- End piece of a flexible shaft coupling: it grips a ball screw's plain 12 mm h7 end and passes 2.5 N·m, both ways, to a spring pack.
- Datum: the face toward the pack, and the shaft axis. The shaft enters from the far end; 15 mm of it is usable.
- Two M3 screws enter that face by 3.5 mm, on a 25 mm circle at 90° and 270°. Each pulls 2,500 N through a steel ring bearing on the face from 4.6 to 5.8 mm diameter.
- At 0° and 180° on the same circle, two M3 cap heads (5.5 mm diameter, 3 mm high) stand into the part from the face. They go in from the far end and must float 0.4 mm all round.
- Room: 38 mm diameter, 14.5 mm long. Mass: 25 g at most.
- The grip must release from the side by hand tool and leave no marks.
- Oil mist, 80 °C, 6,000 rpm. 10,000 a year.

The rings press on the face with 2,500 / 9.8 mm² = 255 MPa, and steel would be far over 25 g. So the hub is 7075-T6, turned from bar to 34 mm diameter and 12.4 mm long, then drilled, tapped and slit on the mill and anodised.

A split clamp has no screw tip to dent the shaft. A 1 mm slit opens one side, crosses the bore and ends in the saw's arc. A cross slit, 3.9 mm from the datum face, partly frees the jaw so that it closes easily. The M3 clamp screw lies 12.5 mm off the axis for leverage; its head's farthest corner is at 16.6 mm radius, still inside the rim.

The pack screws stop 0.4 mm short of the cross slit's level. Their 2.5 mm core holes run through to the far face and drain there. One crosses the clamp screw's thread, which still engages over about 7 mm.

Two 6.5 mm holes run right through, so the cap heads can go in from the far end with 0.5 mm all round.

The model, in OpenSCAD:

```openscad
// Full hub.

$fn = 192;

HUB_D = 34;
HUB_L = 12.4;
EDGE = 0.25;
LARGE_BORE = 12;  // ISO 286 H7, for a 12 h7 ball screw end
BORE_EDGE = 0.15;
BOLT_R = 12.5;
HEAD_HOLE_D = 6.5;
THREAD_MOUTH_D = 3.2;  // lead-in of the disc bolts' threads, in the disc face
JAW_L = 7.5;
SLIT_W = 1;
SLIT_END = 9.5;  // where the saw runs out of the end face, behind the bore
SLIT_SAW_D = 32;
LARGE_CROSS_ANGLE = 45;
LARGE_CROSS_PAST = 2.4;
LARGE_OFFSET = 12.5;
SEAT = 3.5;  // the clamp screw's head from the slit's middle
COUNTERBORE_D = 6;
CLEARANCE_D = 3.4;  // ISO 273 for M3
CROSS_Z = HUB_L - JAW_L - SLIT_W;
BOLT_THREAD_L = CROSS_Z + SLIT_W;  // to the cross slit's far wall; only the hole at -y meets the slit
CLAMP_Z = HUB_L - JAW_L / 2;
SAW_Z = CROSS_Z + SLIT_W / 2 + SLIT_SAW_D / 2;
SAW_Y = SLIT_END - sqrt(pow(SLIT_SAW_D / 2, 2) - pow(SAW_Z - HUB_L, 2));
M3 = 3;
M3_PITCH = 0.5;
M3_CORE = M3 - M3_PITCH;
HEAD_HOLES = [[-BOLT_R, 0], [BOLT_R, 0]];
TAPPED_HOLES = [[0, -BOLT_R], [0, BOLT_R]];
eps = 0.01;

// Where a clamp screw's head bears, in its hub.
module clamp_seat(offset) {
    translate([-SEAT, -offset, CLAMP_Z])
        rotate([0, -90, 0])
            children();
}

// The room that bore, slits and clamp screw take out of a hub.
module clamp_cuts(bore, offset, cross_angle, cross_past) {
    // Bore with a lead-in at each end
    r = bore / 2;
    rotate_extrude()
        polygon([
            [0, -eps], [r + BORE_EDGE, -eps], [r + BORE_EDGE, 0],
            [r, BORE_EDGE], [r, HUB_L - BORE_EDGE],
            [r + BORE_EDGE, HUB_L], [r + BORE_EDGE, HUB_L + eps], [0, HUB_L + eps]
        ]);

    // Cross slit
    rotate([0, 0, -cross_angle])
        translate([-HUB_D, cross_past - HUB_D, CROSS_Z])
            cube([2 * HUB_D, HUB_D, SLIT_W]);

    // Lengthwise slit, ending in the saw's arc
    hull()
        for (y = [SAW_Y - HUB_D, SAW_Y])
            translate([0, y, SAW_Z])
                rotate([0, 90, 0])
                    cylinder(d = SLIT_SAW_D, h = SLIT_W, center = true);

    // Clamp screw: counterbore and clearance in the free jaw, thread through the other
    clamp_seat(offset) {
        cylinder(d = COUNTERBORE_D, h = HUB_D / 2);
        cylinder(d = CLEARANCE_D, h = 2 * SEAT, center = true);
        cylinder(d = M3, h = HUB_D, center = true);
    }
}

module hub() {
    difference() {
        rotate_extrude()
            polygon([
                [0, 0], [HUB_D / 2 - EDGE, 0], [HUB_D / 2, EDGE],
                [HUB_D / 2, HUB_L - EDGE], [HUB_D / 2 - EDGE, HUB_L], [0, HUB_L]
            ]);

        // Room for two bolt heads
        for (p = HEAD_HOLES)
            translate([p[0], p[1], -eps])
                cylinder(d = HEAD_HOLE_D, h = HUB_L + 2 * eps);

        // Threads in the inner ring; their core holes run through to the outer face and drain there
        for (p = TAPPED_HOLES)
            translate([p[0], p[1], 0]) {
                translate([0, 0, -eps]) {
                    cylinder(d1 = THREAD_MOUTH_D + 2 * eps, d2 = M3,
                             h = (THREAD_MOUTH_D - M3) / 2 + eps);
                    cylinder(d = M3_CORE, h = HUB_L + 2 * eps);
                }
                cylinder(d = M3, h = BOLT_THREAD_L);
            }

        clamp_cuts(LARGE_BORE, LARGE_OFFSET, LARGE_CROSS_ANGLE, LARGE_CROSS_PAST);
    }
}

hub();
```
